Design the moving handle of a hand rivet gun. Datum: the nose axis at the frame's underside, x toward the hand, z up, handles latched.

It turns on a 5.85 mm pin at x 12.3, z 23.8, opens 33° and closes 3.5° further, where it must stop against the frame's floor (upper face z 2.5). The frame is 19.3 mm wide inside, with 2 mm bend radii, and 36 mm high at the head. A 7.85 mm cross pin at x 0, z 26 lifts a 13 mm round jaw case that stands upright on the nose axis, its top 8 mm above the pin. A 6 × 18 mm pin at x 24.5, z 24.5 carries a torsion spring, 18 mm across and 13 mm wide, with one leg pushing up on the lever.

The cross pin pulls down with up to 6.5 kN. The hands press with up to 490 N at x 191, on a soft push-on grip that ends near x 225 and must not slip off. A wrench kept in the grip is drawn out forward under the handle, its 16.5 mm ring reaching x 50 at about z 18. 50,000 a year.

An inverted channel of 2.5 mm S355 gives two walls for the pins and a smooth back for the palm. At 18.5 mm wide it leaves 0.4 mm each side in the frame and 13.5 mm inside, enough for the spring and the jaw case.

At the front the back is cut away into a fork. The channel's bends run out upward there, so the ears stay flat. Each ear has a 10 mm radius about the cross pin, which leaves 6 mm of steel; 6.5 kN bears on the two holes with 166 MPa. Between cross pin and pivot 5.5 mm remains, over two thicknesses.

Behind the pivot the walls reach down to a heel that lands flat on the floor at 3.5°. Its outer edges are coined off by 1.7 mm to clear the frame's bends.

The handle gets shallower toward its end. About 13 mm deep at x 103, it sees about 240 MPa at 490 N. Barbs on its lower edges hold the grip.

The part in CadQuery (millimetres):

```python
"""Lever."""

import cadquery as cq
from math import atan2, cos, degrees, dist, radians, sin, tan

sheet, back_edge_r = 2.5, 5.5  # thickness of both channels and outer radius of the lever's
handle_w = 18.5
cheek_h = 36
lever_end = 219
arm, arm_rise = 12.5, 10  # pivot to cross pin, and its angle when latched
pivot = (arm * cos(radians(arm_rise)), 23.8)
cross = (0, pivot[1] + arm * sin(radians(arm_rise)))
squeeze = 3.5
back_z, back_rise, back_r = 35, 6.8, 150
back_knees, grip_rise, back_fall = (118, 178), 5.3, 2.5  # the lever's run inside its grip
belly = [(64, 22.5), (83, 29.5), (103, 34), (121, 37), (138, 40), (156, 42.5)]
belly_end = (lever_end, belly[-1][1] + (lever_end - belly[-1][0]) * tan(radians(grip_rise)))
chin_z, instep = 13, (49, 20)  # the instep leaves room to draw the wrench
sole_x, heel_r, heel_edge = (34, 45), 4, 1.7  # the heel lands here on the frame's floor, its edges coined to clear the bends
fork_to, fork_r, instep_r, lever_chin_r = 10, 5, 7, 10
ear_r = 10  # the fork's ears are struck about the cross pin, and end flush with the cheeks' tops
lever_front, ear_top = cross[0] - ear_r, cross[1] + ear_r
flare_x, flare, flare_r = 7, 35, 8  # the channel's bends run out upward at the fork, so that the ears stay flat
cross_d = 8
pivot_d = 6
peg = (24.5, 24.5)
peg_d = 6
barb_x, barb_len, barb_h = (185, 200), 6, 0.4  # on the handles' edges, they bite into the grips' smooth bores


def polar(centre, radius, angle):
    return (centre[0] + radius * cos(radians(angle)), centre[1] + radius * sin(radians(angle)))


def nearest(body, *points):
    """The body's crosswise edges nearest to these points of the side view."""
    edges = body.edges("|Y").vals()
    return body.newObject([min(edges, key=lambda e: dist((e.Center().x, e.Center().z), p)) for p in points])


def barbs(edge, rise):
    """Teeth that stand out below the edge through this point, with their ramps toward the handle's end."""
    row = cq.Workplane("XZ")
    for x in barb_x:
        root = (x, edge[1] + (x - edge[0]) * tan(radians(rise)))
        tip, top = polar(root, barb_h, rise - 90), polar(root, barb_h, rise + 90)
        row = row.polyline([tip, polar(top, 2 * barb_len, rise), top]).close()
    return row.extrude(handle_w, both=True)


def lever_back(x, inset=0.0):
    """The point at x on the lever's back, inset from its outside."""
    first, second = back_knees
    runs = ((min(x, first), back_rise), (min(max(x, first), second) - first, grip_rise), (max(x, second) - second, -back_fall))
    return (x, back_z - inset + sum(run * tan(radians(slope)) for run, slope in runs))


def lever_form(inset=0.0):
    """The solid round which the lever's channel lies, inset from its outside."""
    front, end = lever_front - 12, lever_end + 12
    root = lever_back(flare_x - inset * tan(radians(flare - back_rise) / 2), inset)
    back = [lever_back(x, inset) for x in (end, *reversed(back_knees))]
    brow = (front, root[1] + (root[0] - front) * tan(radians(flare)))
    form = (
        cq.Workplane("XZ")
        .polyline([(front, -6), (end, -6), *back, root, brow])
        .close()
        .extrude(handle_w / 2 - inset, both=True)
    )
    form = nearest(form, *back[1:]).fillet(back_r - inset)
    form = nearest(form, root).fillet(flare_r + inset)
    return (
        form.edges()
        .filter(lambda e: e.Center().z > cheek_h / 2 and abs(e.Center().y) > 1 and front + 1 < e.Center().x < end - 1)
        .fillet(back_edge_r - inset)
    )


def heel():
    """The ends of the sole that stops the lever, lifted off the frame's floor by the last of the squeeze."""
    return [polar(pivot, dist(pivot, (x, sheet)), degrees(atan2(sheet - pivot[1], x - pivot[0])) + squeeze) for x in sole_x]


def lever_side():
    """The lever's wall as seen from the side."""
    chin, brow = (lever_front, chin_z), (lever_front, ear_top)
    side = (
        cq.Workplane("XZ")
        .moveTo(*belly[0])
        .spline(belly[1:], tangents=[(1, 0.45), polar((0, 0), 1, grip_rise)], includeCurrent=True)
        .polyline(
            [belly_end, (lever_end, 70), (flare_x, 70), (flare_x, ear_top), brow, chin, *heel(), instep],
            includeCurrent=True,
        )
        .close()
        .extrude(handle_w, both=True)
    )
    side = nearest(side, brow).fillet(ear_r)
    side = nearest(side, instep).fillet(instep_r)
    side = nearest(side, *heel()).fillet(heel_r)
    return nearest(side, chin).fillet(lever_chin_r)


lever = lever_form().cut(lever_form(sheet))
lever = lever.intersect(lever_side().union(barbs(belly_end, grip_rise)))
for centre, d in ((pivot, pivot_d), (cross, cross_d), (peg, peg_d)):
    lever = lever.cut(cq.Workplane("XZ").moveTo(*centre).circle(d / 2).extrude(handle_w, both=True))

# fork for the jaw case
fork = (
    cq.Workplane("XY")
    .box(2 * (fork_to - lever_front), handle_w - 2 * sheet, 2 * back_z, centered=(True, True, False))
    .edges("|Z")
    .fillet(fork_r)
    .translate((lever_front, 0, 0))
)
lever = lever.cut(fork)

heel_edges = (
    cq.Workplane("YZ")
    .pushPoints([(y, heel()[0][1]) for y in (-handle_w / 2, handle_w / 2)])
    .polygon(4, 2 * heel_edge)
    .extrude(instep[0])
)
lever = lever.cut(heel_edges)

result = lever
```
